At the knees and shoulders of a small humanoid, the joint's axis has to lie 20.5 mm to one side of the mounting pattern's centre. This part carries that joint between two arms with 53 mm clear between them: one screwed to a servo horn by four M3 on a 14 mm circle, the other holding a bearing 8 mm in diameter. Its base takes the same M3 pattern, with heads 2.4 mm high on the inside. Within it a servo's holder sweeps 23.8 mm around the axis. It must bear 1.27 N m of stall torque through the horn's arm alone. We need 12,000 a year for indoor use.

The holder's sweep, the screw heads and a 2 mm sheet add up to 28.2 mm, so I set the axis 30 mm above the base's outer face. The part is a U of 5052-H32, 57 mm over the arms, with arms that lean 45° to reach the 20.5 mm offset.

The angle comes from the bend. At 45° the inner corner of a 25 mm wide arm lies 4.3 mm above the base's face, about where the bend's 4 mm outside radius ends. An arm at 35° would cut into the bend. The outer corner is blended with a 16 mm radius.

A progressive die suits the number, and the slanted arms nest along its strip. The 8.05 mm bearing seats are shaved there, and black anodising follows. At stall the base is twisted: 1,270 N mm over 29 mm³ is about 44 MPa in shear, which 2 mm sheet bears easily.

CAD program (build123d, mm):

```python
"""Oblique U."""

import math
from build123d import *

T = 2
BEND_R = 2  # inside
BEND_OUT = BEND_R + T
STRAP = 25  # width of U-brackets, L-brackets and flat links
CENTRE_HOLE = 8
BEARING_SEAT = 8.05  # shaved in the die: the 8 mm bearing slides in it after anodising, and the horn alone places the fork along its axis
BOLT_CIRCLE = 14  # that of the 25-tooth disc horn
M3_HOLE = 3.2
SMALL_HOLE = 2.2  # for the tapping screws of plastic horns
SPARE_HOLE = 3
SPAN = 57
LONG_HEIGHT = 53
OBLIQUE_HEIGHT = 30
OBLIQUE_OFFSET = 20.5
OBLIQUE_ANGLE = 45
OBLIQUE_BLEND = 16
ARM_HOLE_PITCH = 17.5
WEB_HOLE = 20
UPWARD = (Align.CENTER, Align.MIN)


def bolt_circle(turn=0):
    return [(BOLT_CIRCLE / 2 * math.cos(a), BOLT_CIRCLE / 2 * math.sin(a)) for a in (math.radians(turn + 90 * k) for k in range(4))]


def pattern(x, y, turn=0, centre=CENTRE_HOLE, small=False):
    """The brackets' common holes about (x, y), each as (x, y, diameter)."""
    holes = [(x, y, centre)] + [(x + u, y + v, M3_HOLE) for u, v in bolt_circle(turn)]
    return holes + [(x + u, y + v, SMALL_HOLE) for u, v in bolt_circle(turn + 45) if small]


def circles(holes):
    with BuildSketch() as sketch:
        for x, y, d in holes:
            with Locations((x, y)):
                Circle(d / 2)
    return sketch.sketch


def corners_at(sketch, points):
    return [sketch.vertices().sort_by_distance((x, y, 0))[0] for x, y in points]


def channel_section(width, depth):
    """A strip bent twice: the web's outer face lies on y = 0, and the legs rise past depth."""
    with BuildSketch() as section:
        RectangleRounded(width, 3 * depth, BEND_OUT, align=UPWARD)
        with Locations((0, T)):
            RectangleRounded(width - 2 * T, 4 * depth, BEND_R, align=UPWARD, mode=Mode.SUBTRACT)
    return section.sketch


def oblique_arm():
    slant = Vector(math.sin(math.radians(OBLIQUE_ANGLE)), math.cos(math.radians(OBLIQUE_ANGLE)))
    pivot, across = Vector(OBLIQUE_OFFSET, OBLIQUE_HEIGHT), Vector(slant.Y, -slant.X) * STRAP / 2
    throat, heel = [edge - slant * (edge.X - x) / slant.X for edge, x in ((pivot + across, STRAP / 2), (pivot - across, -STRAP / 2))]
    with BuildSketch() as arm:
        with BuildLine():
            Polyline(pivot - across, heel, (-STRAP / 2, 0), (STRAP / 2, 0), throat, pivot + across)
            ThreePointArc(pivot + across, pivot + slant * STRAP / 2, pivot - across)
        make_face()
        fillet(corners_at(arm, [(heel.X, heel.Y)]), OBLIQUE_BLEND)
        fillet(corners_at(arm, [(throat.X, throat.Y)]), T / 2)
    return arm.sketch


OBLIQUE_ARM_HOLES = pattern(OBLIQUE_OFFSET, OBLIQUE_HEIGHT, OBLIQUE_ANGLE, BEARING_SEAT) + [
    (OBLIQUE_OFFSET - ARM_HOLE_PITCH * math.sin(math.radians(OBLIQUE_ANGLE)), OBLIQUE_HEIGHT - ARM_HOLE_PITCH * math.cos(math.radians(OBLIQUE_ANGLE)), SPARE_HOLE)]
WEB_SPARES = [(x, 0, SPARE_HOLE) for x in (-WEB_HOLE, WEB_HOLE)]
OBLIQUE_WEB_HOLES = pattern(0, 0) + WEB_SPARES
arm = oblique_arm()
arm_holes = OBLIQUE_ARM_HOLES
web_holes = OBLIQUE_WEB_HOLES

with BuildPart() as bracket:
    with BuildSketch(Plane.XZ):
        add(channel_section(SPAN, LONG_HEIGHT))
    extrude(amount=SPAN, both=True)
    with BuildSketch(Plane.YZ):
        add(arm)
        add(circles(arm_holes), mode=Mode.SUBTRACT)
    extrude(amount=SPAN, both=True, mode=Mode.INTERSECT)
    with BuildSketch():
        add(circles(web_holes))
    extrude(amount=T, mode=Mode.SUBTRACT)

result = bracket.part
```
